This lid closes the top of a pool-cleaning robot over its filter and carries the water outlet. Datum: floor, midway between the axles; y to the rear, z up, mm.

- Body edge: z = 243 + 0.147y, but level at z 266.6 behind y 160.5; 282 wide, y −178 to 171. Inside it a deck, 11 wide at the sides, surrounds an opening (the well) from y −121 to 166.5. A hand recess about 203 wide ends at y −141.
- Hinge: two 4 × 28 pins, grooved at the middle with ridges 0.1 proud, at x ±64, y 166.5, z 245, inside the body's rear rim. Opens 90°, then takes 20 N backward at its free edge.
- Filter's open collar, to be closed: inside x ±111, y −77 to 84, top z = 253 + 0.09y, with a bay of 51 radius round the pump.
- Pump guide: 67 across, top at y 78, z 277.
- Outlet hood: base about 117 × 62 × 2.4, narrower at the rear, to lie flush above the pump; hooks at y 78 and pegs at y 61, all at x ±42.
- Latch: two bosses, 8 across, at x ±19, y −120, each held by a 3.5 screw from below. Its plate lies flush in the lid, 83 wide at y −146 and 72 at its rear edge, y −113.5. Its hook, 28 wide, reaches back to y −138.
- Sun, chlorine and salt. 30,000 a year.

Sun and pool water point to ASA. One injection moulding can hold the cover, both hinge arms and every seat, so nothing needs aligning later.

The top is 2.6 mm thick. The hollow under the plinth round the hood reaches out into the plinth's sloping flank, and leaves it about 2.6 mm thick, like the top. With a hollow 3.5 mm narrower all round, the flank would come out at about 5.3 mm, which would leave sink marks and slow the moulding. Only the shoulder beside the hood's recess stays thicker, at about 4.4 mm, and may sink slightly. Each arm is a goose neck that reaches round the body's rear rim to its pin. Three fins and a web make it stiff without a thick section, and the fins run on into the rear wall. The eyes are 3.96 mm, snug on the 4 mm pins, and the ridges beside the pins' grooves bite in and hold them.

A rib follows the filter's collar and dips 3 mm into it. A round collar laps the pump guide by 4 mm. Both overlap sideways, so neither holds the lid off its edge, where the gap is 0.15 mm, or up to 0.8 mm over the level rear rim.

The hood lies in a recess in a raised plinth. Two cups under the front take the latch's bosses, and a bay behind the hand recess leaves its hook room to pass. Three 3.5 mm holes let trapped air out.

CAD program (CadQuery, mm):

```python
"""Lid."""

import math
import cadquery as cq

DRAFT = 1
FINE_DRAFT = 0.6
SIDES = (1, -1)  # left, right
CLEAR = {2.9: 3.2, 3.5: 3.9, 4.2: 4.6}
SEAM = (243, 0.147, 141, -178, 171, 5.5, 5.7, 1, 0)
LID_BELLY = (263.5, 0.121, 129.5, -168, 159, 9, 5.8, 0.5, 17)
LID_CREASE = (283.6, 0.089, 109, -146.5, 146, 11, 4.7, 0.8, 14)
LID_FIELD = (280, 0.089, 83, -95, 126, 6, 6, 0.65, 0)
SKIN = 2.6
LID_GAP = 0.15
WELL_IN, LID_LIP, LIP_DEEP = (11, 3.6), (-78, 115), 3  # the deck's width at the sides and ends; from where to where the lid's inner lip dips into the well, and how deep
RECESS_R, RECESS_BACK = 20, -141.3
HINGE_X = 64
HINGE_Y = 166.5
HINGE_Z = 245
ARM_W = 20
KNUCKLE_D = 9
FIN = 3.4
ARM_TOP = 300
ARM_EDGE, ARM_THROAT, ARM_WEB = [(100, ARM_TOP), (102, 268), (125, 231.5), (151, 231.5)], 140, (129, 237)  # a goose neck's outer edge and the back of its throat; the place and lower edge of the web between its fins
HINGE_PIN = (4, 28)
BADGE_BACK = -113.5
BADGE_HALF = 45.5
BADGE_Z = 243
HOOK_HALF = 14
LATCH_SCREWS, CUP_D, CUP_Z, LATCH_VENT = [(s * 19, -120) for s in SIDES], 12, 250.5, (0, -128)  # two cups under the lid take the latch's bosses
LATCH_FLOOR = 267.9
CUP_FLOOR = 256
SCREW_SEAT = 253.5
HOOK_BAY = 4.4
VENTS = (-80, -72)
PUMP_Y = 78
PLINTH = 3
COWL_T = 2.4
COWL_HOOK_X = 42
COWL_CATCH = 283
COWL_PEGS = [(-42, 61), (42, 61)]
BASKET_WALL = 2.2
RIM_RISE = 0.09
COLLAR_HALF, COLLAR_FRONT, COLLAR_REAR, COLLAR_R, COLLAR_NOTCH, COLLAR_TOP, RIB_LAP = 113.5, -79.3, 85.7, 11, 49, 253, 3  # the lid's rib dips into the collar by RIB_LAP
GUIDE_TOP = 277
GUIDE_BORE = 63
GUIDE_LAP = 4


def lean(height, draft=DRAFT):
    return abs(height) * math.tan(math.radians(draft))


def polar(r, degrees):
    return r * math.cos(math.radians(degrees)), r * math.sin(math.radians(degrees))


def Pad(width, length, height, r=0, draft=FINE_DRAFT):
    """A drafted block that stands on z = 0, or hangs from it if its height is negative."""
    less = lean(height, draft)
    foot = cq.Sketch().rect(width, length)
    end = cq.Sketch().rect(width - 2 * less, length - 2 * less)
    if r:
        foot = foot.vertices().fillet(r)
        end = end.vertices().fillet(max(r - less, 0.3))
    return cq.Workplane("XY").placeSketch(foot, end.moved(cq.Location((0, 0, height)))).loft(ruled=True)


def Post(d, height, draft=FINE_DRAFT):
    """A drafted round boss or bore that stands on z = 0, or hangs from it if its height is negative."""
    way = cq.Vector(0, 0, 1 if height > 0 else -1)
    return cq.Workplane(obj=cq.Solid.makeCone(d / 2, d / 2 - lean(height, draft), abs(height), cq.Vector(0, 0, 0), way))


def box(x0, x1, y0, y1, z0, z1):
    return cq.Workplane("XY", origin=(x0, y0, z0)).box(x1 - x0, y1 - y0, z1 - z0, centered=False)


def under(z, rise):
    """All below the plane that passes y = 0 at height z and rises to the rear."""
    corners = [(-320, -60), (320, -60), (320, z + 320 * rise), (-320, z - 320 * rise)]
    return cq.Workplane("YZ").polyline(corners).close().extrude(320, both=True)


def spot(level, angle, wider, longer):
    """The point of a level's outline at an angle round its middle."""
    z, rise, half, front, rear, full_front, full_rear, taper, bow = level
    u, v = polar(1, angle)
    n = full_front if v < 0 else full_rear
    across, along = (w / (abs(u) ** n + abs(v) ** n) ** (1 / n) for w in (u, v))
    y = (front + rear) / 2 + along * ((rear - front) / 2 + longer - bow * across ** 2 * (v < 0))
    return cq.Vector(across * (half + wider) * (1 - taper * (0.04 * along + 0.07 * along ** 2)), y, z + rise * y)


def closed(points):
    """A smooth closed curve through points, in four lengths."""
    count, quarter, twice = len(points), len(points) // 4, points + points

    def way(k):
        return ((twice[k + 1] - twice[k - 1]) * 8 - twice[k + 2] + twice[k - 2]) * (1 / 12)

    return cq.Wire.assembleEdges([
        cq.Edge.makeSpline(twice[k:k + quarter + 1], tangents=[way(k), way(k + quarter)], parameters=list(range(quarter + 1)), scale=False)
        for k in range(0, count, quarter)
    ])


def round_the_body(count):
    return [90 + 360 * k / count for k in range(count)]


def ring(level, wider=0.0, longer=None, higher=0.0, count=48):
    """The flat outline of a level."""
    longer = wider if longer is None else longer
    return closed([spot(level, angle, wider, longer) + cq.Vector(0, 0, higher) for angle in round_the_body(count)])


def lid_top(higher=0.0):
    """The plane of the lid's crease, with its origin over the pump."""
    return cq.Plane(origin=(0, PUMP_Y, LID_CREASE[0] + LID_CREASE[1] * PUMP_Y + higher), xDir=(1, 0, 0), normal=(0, -LID_CREASE[1], 1))


def cowl_outline(plane, grow):
    corners = [(-59 - grow, -28 - grow), (59 + grow, -28 - grow), (54 + grow, 33 + grow), (-54 - grow, 33 + grow)]
    outline = cq.Wire.makePolygon([cq.Vector(x, y, 0) for x, y in corners], close=True)
    return outline.fillet2D(13 + grow, outline.Vertices()).moved(cq.Location(plane))


def dome(inset=0.0):
    """The lid's outer body, or that body less a wall: a gently bowed front between square shoulders, and a dished top inside their crease."""

    def line(level, wider, longer, higher):
        return ring(level, wider, longer, higher, count=80)

    body = cq.Solid.makeLoft([
        line(SEAM, 1 - 0.9 * inset, 0.5 - 0.9 * inset, -1.5 - inset / 4),
        line(LID_BELLY, -0.75 * inset, None, -0.65 * inset),
        line(LID_CREASE, -0.45 * inset, None, -inset),
    ])
    dish = cq.Solid.makeLoft([line(LID_FIELD, 0, None, -inset), line(LID_CREASE, -1.5 - inset / 2, None, 0.2 - inset)], True)
    return cq.Workplane(obj=body).cut(cq.Workplane(obj=dish))


def plinth(inset=0.0):
    """The cowl's plinth, which blends into the lid and has a round shoulder, or the room under it, which leaves its flank about as thick as the lid's top and passes just behind the guide's collar."""
    rows = [(-5 - 1.6 * inset, 11.9 - inset / 2), (PLINTH - inset, 5 - inset / 2)] if inset else [(-4.8, 13.5), (-3.4, 10), (-1, 7.8), (2.8, 5.2), (4.4, 3.7), (PLINTH + COWL_T - 0.2, 1.9)]  # height above the crease, and how much wider than the cowl
    return cq.Workplane(obj=cq.Solid.makeLoft([cowl_outline(lid_top(up), grow) for up, grow in rows], True))


def badge_outline(grow=0.0, foot=225):
    """The latch's plate seen from above."""
    half = [(BADGE_HALF + 1.5 + grow, -182), (BADGE_HALF - 4 + grow, -146), (BADGE_HALF - 9.5 + grow, BADGE_BACK + grow)]
    corners = half + [(-x, y) for x, y in half[::-1]]
    return cq.Workplane("XY", origin=(0, 0, foot)).polyline(corners).close().extrude(300 - foot).edges("|Z").fillet(7 + grow)


def lid_notch():
    corners = [(-104, 205), (104, 205), (91, BADGE_Z), (-91, BADGE_Z)]
    return cq.Workplane("XZ", origin=(0, -152, 0)).polyline(corners).close().extrude(260 - 152).edges("|Y").fillet(11)


def under_lid(gap=LID_GAP):
    """All below the seam, raised by a gap. Behind the hinge the seam curves round it, so that the lid opens without a wider gap."""
    slope = math.degrees(math.atan(SEAM[1]))
    r = (SEAM[0] + SEAM[1] * HINGE_Y - HINGE_Z) * math.cos(math.radians(slope)) + gap
    heel = [(HINGE_Y + u, HINGE_Z + v) for angle in (90 + slope, 85, 70) for u, v in [polar(r, angle)]]
    return (
        cq.Workplane("YZ")
        .moveTo(*heel[0])
        .threePointArc(heel[1], heel[2])
        .lineTo(320, heel[2][1])
        .lineTo(320, -60)
        .lineTo(-320, -60)
        .lineTo(-320, heel[0][1] - SEAM[1] * (heel[0][0] + 320))
        .close()
        .extrude(320, both=True)
    )


def lid_lip():
    """The rib inside the lid's edge: it stands on the deck in front, and laps the well's edge along the sides."""

    def wall(inset, way):
        rings = []
        for up in (-LIP_DEEP - (way < 0), 30 + (way < 0)):
            wider = -inset + way * lean(up + LIP_DEEP)
            rings.append(ring(SEAM, wider, wider, up))
        return cq.Workplane(obj=cq.Solid.makeLoft(rings, True))

    return (
        wall(WELL_IN[0] + 0.5, 1)
        .cut(wall(WELL_IN[0] + 2.1, -1))
        .intersect(box(-200, 200, RECESS_BACK - 4, LID_LIP[1], 200, 300))
        .cut(under_lid().intersect(box(-200, 200, -200, LID_LIP[0], 0, 300)))
        .intersect(dome(SKIN / 2).union(under(SEAM[0] + 2, SEAM[1])))
    )


def pump_notch(r, narrow, wide):
    """The bay that the basket leaves for the pump; it widens from the one height to the other."""
    r += lean(wide - narrow, FINE_DRAFT)
    return Pad(2 * r, 2 * (60 + r), narrow - wide, r - 0.5).translate((0, PUMP_Y + 60, wide))


def collar_outline(grow, start, end):
    """The plan of the collar on the basket's cover, as a body that narrows from the one height to the other."""
    return (
        Pad(2 * (COLLAR_HALF + grow), COLLAR_REAR - COLLAR_FRONT + 2 * grow, end - start, COLLAR_R + grow)
        .translate((0, (COLLAR_FRONT + COLLAR_REAR) / 2, start))
        .cut(pump_notch(COLLAR_NOTCH - grow, start, end))
    )


def arm_fins():
    """The left hinge arm's three fins and their web, not yet cut to the goose neck."""
    foot = ARM_EDGE[-1][1] - 1
    fins = Pad(ARM_W - FIN, 2.6, ARM_WEB[1] - ARM_TOP, draft=0.52).translate((HINGE_X, ARM_WEB[0], ARM_TOP))
    fin = Pad(FIN, HINGE_Y - ARM_EDGE[0][0] + 10, foot - ARM_TOP, draft=0.52)
    for k in (-1, 0, 1):
        fins = fins.union(fin.translate((HINGE_X + k * ((ARM_W - FIN) / 2 + 0.2), (ARM_EDGE[0][0] + HINGE_Y) / 2 + 2, ARM_TOP)))
    return fins


def goose_neck():
    """The left hinge arm seen from the side: it reaches round the shell's rear rim to its pin. Above the seam its fins run on into the lid's rear wall."""
    r = KNUCKLE_D / 2
    over = [(y, SEAM[0] + SEAM[1] * y - 1) for y in (ARM_THROAT, HINGE_Y + 6)]
    corners = [*ARM_EDGE, (HINGE_Y + 1, HINGE_Z - r + 0.3), (HINGE_Y + 1, HINGE_Z), (ARM_THROAT, HINGE_Z), *over, (HINGE_Y + 6, ARM_TOP)]
    neck = cq.Workplane("YZ", origin=(HINGE_X, 0, 0)).polyline(corners).close().extrude(ARM_W, both=True)
    for corner, radius in ((ARM_EDGE[1], 22), (ARM_EDGE[2], 14), (ARM_EDGE[3], 8), ((ARM_THROAT, HINGE_Z), 3.5)):
        neck = neck.edges(cq.selectors.NearestToPointSelector((HINGE_X, *corner))).fillet(radius)
    hinge = (HINGE_X, HINGE_Y, HINGE_Z)
    knuckle = cq.Workplane("YZ", origin=hinge).circle(r).extrude(ARM_W, both=True)
    bore = cq.Workplane("YZ", origin=hinge).circle(HINGE_PIN[0] / 2 - 0.02).extrude(ARM_W, both=True)
    return neck.union(knuckle).cut(bore)


def brow_room():
    """What lies ahead of the lid's share of the hand recess; the latch's hook passes down a bay behind its paddle."""
    return (
        Pad(203, 120.6, 64, RECESS_R)
        .union(Pad(2 * HOOK_HALF + 3.2, 120.6 + 2 * HOOK_BAY, 64, 1.5))
        .translate((0, RECESS_BACK - 60, 212))
    )


arm = goose_neck().intersect(arm_fins())

inside = (
    collar_outline(-BASKET_WALL - 0.3, 300, 240)  # the rib that closes the basket
    .cut(collar_outline(-BASKET_WALL - 2.6, 239, 301))
    .cut(under(COLLAR_TOP - RIB_LAP, RIM_RISE))
)
collar, mouth = GUIDE_BORE / 2 + 2.5, GUIDE_TOP - GUIDE_LAP
inside = inside.union(  # the collar round the flow guide's top
    cq.Workplane("XZ", origin=(0, PUMP_Y, 0))
    .polyline([(collar + 0.5, mouth), (collar + 1.9, mouth), (collar + 2.2, 300), (collar - 0.3, 300), (collar, mouth + 0.8)])
    .close()
    .revolve(360, (0, 0, 0), (0, 1, 0))
)
for s in SIDES:
    inside = inside.union(Pad(2.6, 18, COWL_CATCH - 300).translate((s * (COWL_HOOK_X + 1.4), PUMP_Y, 300)))
inside = inside.union(arm).union(arm.mirror("YZ"))

# the top of the hand recess's back wall, and the latch's seat behind it
brow = (
    Pad(210, 121, -62, RECESS_R + 2.6)
    .union(Pad(2 * HOOK_HALF + 8, 121 + 2 * HOOK_BAY, -62, 4))
    .translate((0, RECESS_BACK + 2.6 - 60, 275))
    .union(badge_outline(3, LATCH_FLOOR - 2.4))
)
for x, y in LATCH_SCREWS:
    brow = brow.union(Post(CUP_D + 0.4, CUP_Z - LATCH_FLOOR).translate((x, y, LATCH_FLOOR)))
brow = brow.cut(brow_room())

brow_front = Pad(206, 120, 64, RECESS_R + 1.3, 0).translate((0, RECESS_BACK + 1.3 - 60, 212))

lid = (
    dome()
    .union(plinth())
    .cut(dome(SKIN).union(plinth(SKIN)).cut(inside).cut(brow))
    .union(box(-7, 7, SEAM[4] - 1.5, SEAM[4] + 0.6, HINGE_Z, HINGE_Z + 24))  # a land at the heel for the gate
    .cut(under_lid())
    .cut(lid_notch())
    .cut(badge_outline(0.5, LATCH_FLOOR))
    .cut(badge_outline(0.5).intersect(box(-60, 60, -190, RECESS_BACK - 2, 200, 300)))
    .union(lid_lip().cut(brow_front))
)
necks = arm.intersect(under_lid(2)).cut(box(0, 100, ARM_THROAT, 200, HINGE_Z + 10, ARM_TOP))
lid = lid.union(necks).union(necks.mirror("YZ"))

# the cowl lies flush in the plinth
cowl = cq.Solid.makeLoft([cowl_outline(lid_top(PLINTH + up), 0.75 + up / 20) for up in (0, COWL_T)], True)
lid = lid.cut(cq.Workplane(obj=cowl))
# room for the cowl's gate
gate = Pad(6, 2.6, COWL_T + 1, draft=-6).val().moved(cq.Location(lid_top(PLINTH)) * cq.Location((0, 33, 0)))
lid = lid.cut(cq.Workplane(obj=gate))

lid = lid.cut(Post(GUIDE_BORE - 2, 30, 13).translate((0, PUMP_Y, GUIDE_TOP)))  # it narrows to the cowl's throat
for s in SIDES:
    lid = lid.cut(Pad(4.6, 14, 20).translate((s * (COWL_HOOK_X - 1.9), PUMP_Y, 280)))
lid = (
    lid.cut(cq.Workplane("XY", origin=(0, 0, 286)).pushPoints(COWL_PEGS).circle(3.95 / 2).extrude(8))
    .cut(cq.Workplane("XY", origin=(0, 0, 266)).pushPoints([(0, y) for y in VENTS]).circle(3.5 / 2).extrude(12))
    .cut(cq.Workplane("XY", origin=(*LATCH_VENT, 260)).circle(3.5 / 2).extrude(12))
)
for x, y in LATCH_SCREWS:
    lid = (
        lid.cut(Post(8.1, CUP_FLOOR - LATCH_FLOOR).translate((x, y, LATCH_FLOOR)))
        .cut(Post(7.8, SCREW_SEAT - CUP_Z).translate((x, y, CUP_Z)))
        .cut(cq.Workplane("XY", origin=(x, y, CUP_Z)).circle(CLEAR[3.5] / 2).extrude(CUP_FLOOR - CUP_Z))
    )

result = lid
```
